On a rover's head, this part joins camera, lamp and action camera, and lets the three be levelled by hand on a fixed arm. Datum: the levelling axis; a backward, h up; mm.

- The camera lies on the left face. Its M5 screw is the levelling axis, runs through to the arm on the right face, and clamps everything.
- The camera must not turn against this part: it has a 3.1 mm hole at a −7, h 0.
- Lamp on the right face: M3 threads at a −20, h ±16.
- Action camera mount on the left: 2.9 mm screws at a 21, h 8 and 16.
- Travel −40° to +30°, where plus tips the camera's view up, ended by a 5.5 mm screw head on the arm, 19 from the axis, at −47° from +a (below it) in the 0° setting.
- The arm's foot bends in under this part, 30 from the axis, at −35° from +a in the 0° setting.
- The camera's wide front ring begins at a −28.
- Holding moment about 0.15 N m. Damp; five a year.

Everything bolts to one of two parallel faces, so a flat plate is enough: 3.04 mm 5052-H32, laser-cut and painted. It measures 53 × 47 mm and ends at a −27, just short of the camera's front ring. Its lower back corner has a 25 mm radius, so that it reaches only 26 mm from the axis and swings clear of the arm's foot.

The M5 screw passes a 5.1 mm hole, close enough to act as a pivot. Tightened to about 1 kN, at a friction of 0.15 and a 4 mm radius, it holds 0.6 N m, four times what is asked.

With the screw alone, the camera could slip round against the plate and lose its aim beside the lamp. A 3 mm dowel at a −7 stops that; its hole is reamed after cutting, as a laser edge is too rough for a press fit.

The end stop is a curved slot, 6 mm wide, at 19 mm radius. It runs from −87° to −17°, so the screw head meets its ends less than 1° beyond −40° and +30°. A 5.6 mm slot would leave the head only 0.05 mm of play on each side, which a coat of paint can fill; 6 mm leaves 0.25 mm. The pivot hole, which has only 0.05 mm on each side of its screw, and the dowel's reamed hole are masked from the paint. The lamp and mount holes are 3.4 mm, with play for lining up.

The model, in build123d:

```python
"""Head plate. Stands between camera and lamp, and turns on the arm.

x right, y backward, z up. The levelling axis lies at y = -62, z = 221, and the left face at x = 4.
"""

from math import acos, cos, radians, sin, tan
from build123d import *

plate_t = 3.04
clear3 = 3.4
fin_u = 4
camera_v = -48
camera_z = 221
camera_boss = 14
camera_pin = 21
dowel_d = 3
level_at, level_range, level_hole = (camera_v - camera_boss, camera_z), (-40, 30), 5.1   # the head is levelled by hand about the camera's screw
stop_r, stop_angle, stop_slot = 19, -47, 6   # a 5.5 mm screw head in a curved slot, with room for paint, ends that travel
lamp_v = -74
pad_l = 16
lamp_screw_z = 16
mount_screws = [(-41, 229), (-41, 237)]


def corners(points, closed=True):
    """For each corner (x, y) or (x, y, radius): where its rounding starts, its middle and its end."""
    spots, out = [Vector(*p[:2]) for p in points], []
    for k, p in enumerate(points):
        if len(p) < 3 or not closed and k in (0, len(points) - 1):
            out.append((spots[k], None, spots[k]))
            continue
        back, on = (spots[k - 1] - spots[k]).normalized(), (spots[(k + 1) % len(spots)] - spots[k]).normalized()
        half = acos(back.dot(on)) / 2
        out.append((spots[k] + back * p[2] / tan(half), spots[k] + (back + on).normalized() * (p[2] / sin(half) - p[2]), spots[k] + on * p[2] / tan(half)))
    return out


def outline(points, plane=Plane.XY):
    """A face inside corners (x, y) or (x, y, radius)."""
    turns, edges = corners(points), []
    for (start, middle, end), following in zip(turns, turns[1:] + turns[:1]):
        if middle is not None:
            edges.append(Edge.make_three_point_arc(start, middle, end))
        if (following[0] - end).length > 1e-6:
            edges.append(Edge.make_line(end, following[0]))
    face = Face(Wire(edges))
    return plane * (face if face.normal_at().Z > 0 else -face)


def polar(r, angle):
    return r * cos(radians(angle)), r * sin(radians(angle))


def from_level(r, angle):
    """A place on the head, so far from the levelling axis."""
    return level_at[0] + polar(r, angle)[0], level_at[1] + polar(r, angle)[1]


lamp_screws = [(lamp_v - pad_l / 2, camera_z + s * lamp_screw_z) for s in (-1, 1)]

with BuildPart() as plate:
    with BuildSketch(Plane.YZ.offset(fin_u)):
        add(outline([(-36, 195, 25), (-36, 242, 5), (-89, 242, 5), (-89, 200, 5), (-70, 195, 10)]))
        with Locations(*lamp_screws, *mount_screws):
            Circle(clear3 / 2, mode=Mode.SUBTRACT)
        # The pivot hole and the dowel's hole are masked from the paint
        for spot, d in ((level_at, level_hole), ((camera_v - camera_pin, camera_z), dowel_d)):
            with Locations(spot):
                Circle(d / 2, mode=Mode.SUBTRACT)
        SlotArc(Edge.make_three_point_arc(*(from_level(stop_r, stop_angle + a) for a in (level_range[0], 0, level_range[1]))), stop_slot, mode=Mode.SUBTRACT)
    extrude(amount=plate_t)

result = plate.part
```
